Design the rear end shield of an 80 mm square servo motor, 50,000 a year, which holds a 35 x 11 mm bearing under 70 N, free to slide, with its front face 10.5 mm ahead of the housing joint and a wave washer needing 1.2 mm behind it. Measured from that joint and the axis, with angles counter-clockwise from the right as seen from behind, it centres in a 75 H7 bore with a 1.5 mm O-ring, wires crossing from 5.4 mm ahead; four M4 screws sit on an 84 mm circle at 58.5° and every 90°, live posts end 6 mm ahead, reach in to 23.6 mm radius and need 3 mm of air, and a 12 mm shaft passes through. Behind, a cover with a flat gasket seats at 5 mm and takes four M3 screws on the same circle at 31.5° and every 90°; an encoder plate (M3 at 26.5 mm, above and below) and an earth lug (M3 at 27 mm, -20°) seat at 8 mm, and the earth wire's grommet fits a 4.5 mm hole in a 3 mm wall at 28.5 mm, 30°.

Hub, ribs, bosses and pilot ring on one thin plate suit a die casting in A380. Only the working faces are turned. The spigot and the bearing seat are cut in one clamping, so the bearing runs true to the housing.

The spigot is 74.93 mm across and 5.3 mm long, and ends just short of the wires. Its groove leaves 1.2 mm for the 1.5 mm O-ring, a 20 % squeeze. The bearing bore is 35.01 mm, so the outer ring slides, and its shoulder lies 1.7 mm behind the joint to leave the washer its 1.2 mm.

The hub is under 41 mm across beside the live posts, which keeps over 3 mm to them, and the ribs start 4 mm behind their ends. A dish round it is floored at 3 mm, as the grommet needs, and six 2 mm ribs tie hub to rim. Behind, a turned ring 70.6 mm across centres the cover, and three bosses rise 3 mm to the encoder plate and the earth lug. The shaft hole is 12.8 mm, 0.4 mm clear all round.

The model, in CadQuery:

```python
"""Rear shield. The housing joint lies at z = 0, and z rises to the rear.

SHIELD_Z, REAR_BEARING_Z and WAVE_Z are counted from the motor's mounting face, 99.5 ahead of that joint.
"""

import math
import cadquery as cq


def polar(r, angle):
    return r * math.cos(math.radians(angle)), r * math.sin(math.radians(angle))


def turned_by(points, angle):
    c, s = polar(1, angle)
    return [(x * c - y * s, x * s + y * c, *rest) for x, y, *rest in points]


def pattern(r, first, count):
    return [polar(r, first + 360 / count * k) for k in range(count)]


FRAME = 80
HALF = FRAME / 2
SHOULDER = 26.5  # half the width of a side between its corner reliefs
RELIEF_R = 5.3
SHOULDER_R = 1.5
SCREW_CIRCLE_R = 42
TIE_ANGLE = 58.5
TIE_HOLES = pattern(SCREW_CIRCLE_R, TIE_ANGLE, 4)
COVER_HOLES = pattern(SCREW_CIRCLE_R, 90 - TIE_ANGLE, 4)


def body_corners():
    corner = [(HALF, SHOULDER, SHOULDER_R), (SHOULDER, SHOULDER, RELIEF_R), (SHOULDER, HALF, SHOULDER_R)]
    return [p for k in range(4) for p in turned_by(corner, 90 * k)]


BODY = body_corners()
SHIELD_Z = 99.5
SHIELD_T = 5
STOCK = 0.5  # left on faces that are machined
DRAFT_OUT = 2
DRAFT_IN = 3
CAST_R = 0.6  # floors of pockets
NOSE_R = 0.4  # turned inside corners
SPIGOT_H = 5.3
SPIGOT_PLAY = 0.035  # a side
GLAND_DEPTH, GLAND_W, GLAND_FROM = 1.2, 2.15, 1.5
CLEAR = {2: 2.4, 2.5: 2.9, 3: 3.4, 4: 4.5}  # clearance holes, ISO 273
REAR_BEARING = (15, 35, 11)  # 6202
REAR_BEARING_Z = 89
WAVE_Z = REAR_BEARING_Z + REAR_BEARING[2]
WAVE_GAP = 1.2
NECK_D = 12
STATOR_R = 37.5
SHIELD_FLOOR, SHIELD_RIBS = 2, -2  # from the housing joint
COVER_PILOT_R = 35.3
MOUNT_BOSS_H = 3
SPRING_HOLES = pattern(26.5, 90, 2)
EARTH_AT = polar(27, -20)
EARTH_HOLE, EARTH_HOLE_D = polar(28.5, 30), 4.5  # the earth core's way through the shield


def spigot(bore_r, z, way):
    """From the joint face at z out to the end of a spigot that enters a bore; the O-ring's groove is cut after."""
    r = bore_r - SPIGOT_PLAY
    return [(r, z, NOSE_R), (r, z + way * (SPIGOT_H - 0.5)), (r - 0.5, z + way * SPIGOT_H)]


def gland(bore_r, z, way):
    a, b = z + way * GLAND_FROM, z + way * (GLAND_FROM + GLAND_W)
    return [(bore_r - GLAND_DEPTH, a), (bore_r + 1, a), (bore_r + 1, b), (bore_r - GLAND_DEPTH, b)]


SHIELD_HUB_END = REAR_BEARING_Z - SHIELD_Z - 0.5
SHIELD_SHOULDER = WAVE_Z + WAVE_GAP - SHIELD_Z
REAR_BORE_R = REAR_BEARING[1] / 2 + 0.005  # the outer ring slides
SHIELD_BEARING_SEAT = [(REAR_BORE_R + 0.5, SHIELD_HUB_END), (REAR_BORE_R, SHIELD_HUB_END + 0.8), (REAR_BORE_R, SHIELD_SHOULDER, NOSE_R),
                       (NECK_D / 2 + 0.4, SHIELD_SHOULDER), (NECK_D / 2 + 0.4, SHIELD_T + 1)]
SHIELD_PILOT = [(COVER_PILOT_R - 0.5, SHIELD_T + MOUNT_BOSS_H), (COVER_PILOT_R, SHIELD_T + MOUNT_BOSS_H - 0.5), (COVER_PILOT_R, SHIELD_T, 0.2)]


def outline(points):
    """A closed outline through (x, y) or (x, y, corner radius)."""
    if sum(a[0] * b[1] - b[0] * a[1] for a, b in zip(points, points[1:] + points[:1])) < 0:
        points = points[::-1]
    sketch = cq.Sketch().polygon([p[:2] for p in points + points[:1]])
    for x, y, *radius in points:
        if radius:
            corner = cq.selectors.NearestToPointSelector((x, y, 0))
            sketch = sketch.reset().vertices(corner).fillet(radius[0])
    return sketch.reset()


def turned(points):
    """Half a section through the axis, revolved."""
    return cq.Workplane("XZ").placeSketch(outline(points)).revolve(360, (0, 0, 0), (0, 1, 0))


def cones(places, z, bottom_r, top_r, height):
    """Upright cones that stand on the level z."""
    cone = cq.Solid.makeCone(bottom_r, top_r, height)
    return cq.Workplane("XY", origin=(0, 0, z)).pushPoints(places).eachpoint(lambda loc: cone.moved(loc), True)


def pockets(inner, outer, rib_width, corner):
    """The pockets between a hub and a rim, parted by six ribs."""
    sketch = cq.Sketch().circle(outer).circle(inner, mode="s")
    for angle in (0, 60, 120):
        sketch = sketch.rect(2 * (outer + 1), rib_width, angle, mode="s")
    return sketch.reset().vertices().fillet(corner).reset()


def shield_casting():
    """The rear shield as it leaves the die, which parts at the face toward the housing."""
    front, back, top = -SPIGOT_H - STOCK, SHIELD_T + STOCK, SHIELD_T + MOUNT_BOSS_H + STOCK
    hub_end, bore = SHIELD_HUB_END - STOCK, REAR_BORE_R - 0.25
    part = (
        cq.Workplane("XY", origin=(0, 0, -STOCK))
        .placeSketch(outline(BODY))
        .extrude(back + STOCK, taper=DRAFT_OUT)
        .union(turned([(0, front), (STATOR_R + 0.3, front), (STATOR_R + 0.6, 0), (0, 0)]))
    )
    # The dish between spigot and bearing hub, and six ribs in it
    dish_pockets = (
        cq.Workplane("XY", origin=(0, 0, SHIELD_RIBS))
        .placeSketch(pockets(20.6, 33.9, 2, 1.5))
        .extrude(SHIELD_FLOOR - SHIELD_RIBS, taper=DRAFT_IN + 1)
        .faces(">Z")
        .edges()
        .fillet(CAST_R)
    )
    part = (
        part.cut(turned([(0, front), (34.2, front), (33.9, SHIELD_RIBS), (0, SHIELD_RIBS)]))
        .union(turned([(0, hub_end), (20.1, hub_end), (20.6, SHIELD_RIBS), (0, SHIELD_RIBS)]))
        .cut(dish_pockets)
    )
    # Pilot ring of the cover, two bosses for the encoder's spring mount and one for the earth lug
    part = (
        part.union(turned([(0, SHIELD_T), (COVER_PILOT_R + 0.55, SHIELD_T), (COVER_PILOT_R + 0.3, top), (0, top)]))
        .cut(turned([(0, SHIELD_T), (32.8, SHIELD_T, 0.8), (33.2, top), (0, top)]))
        .union(cones([*SPRING_HOLES, EARTH_AT], SHIELD_T, 3.7, 3.3, top - SHIELD_T))
    )
    return part.cut(
        turned([(0, hub_end), (bore, hub_end), (bore - 0.6, SHIELD_SHOULDER - STOCK, 0.8), (6, SHIELD_SHOULDER - STOCK), (5.6, SHIELD_T), (0, SHIELD_T)])
    ).cut(cones(TIE_HOLES, -STOCK, 1.55, 2.05, back + STOCK))


top = SHIELD_T + MOUNT_BOSS_H
part = shield_casting()
# Turned from the front: joint face, spigot with its groove, bearing seat
part = (
    part.cut(turned([(60, 0), *spigot(STATOR_R, 0, -1), (30, -SPIGOT_H), (30, -7), (60, -7)]))
    .cut(turned(gland(STATOR_R, 0, -1)))
    .cut(turned([(22, SHIELD_HUB_END - 1), (22, SHIELD_HUB_END), *SHIELD_BEARING_SEAT, (0, SHIELD_T + 1), (0, SHIELD_HUB_END - 1)]))
)
# Turned from behind: gasket face, pilot, tops of the bosses
part = part.cut(turned([(20, top), *SHIELD_PILOT, (60, SHIELD_T), (60, top + 1), (20, top + 1)]))

drills = cq.Workplane("XY", origin=(0, 0, -10))
part = (
    part.cut(drills.pushPoints(TIE_HOLES).circle(CLEAR[4] / 2).extrude(20))
    .cut(drills.pushPoints([*COVER_HOLES, *SPRING_HOLES, EARTH_AT]).circle(3 / 2).extrude(20, combine=False))  # M3
    .cut(drills.pushPoints([EARTH_HOLE]).circle(EARTH_HOLE_D / 2).extrude(20, combine=False))
)

result = part
```
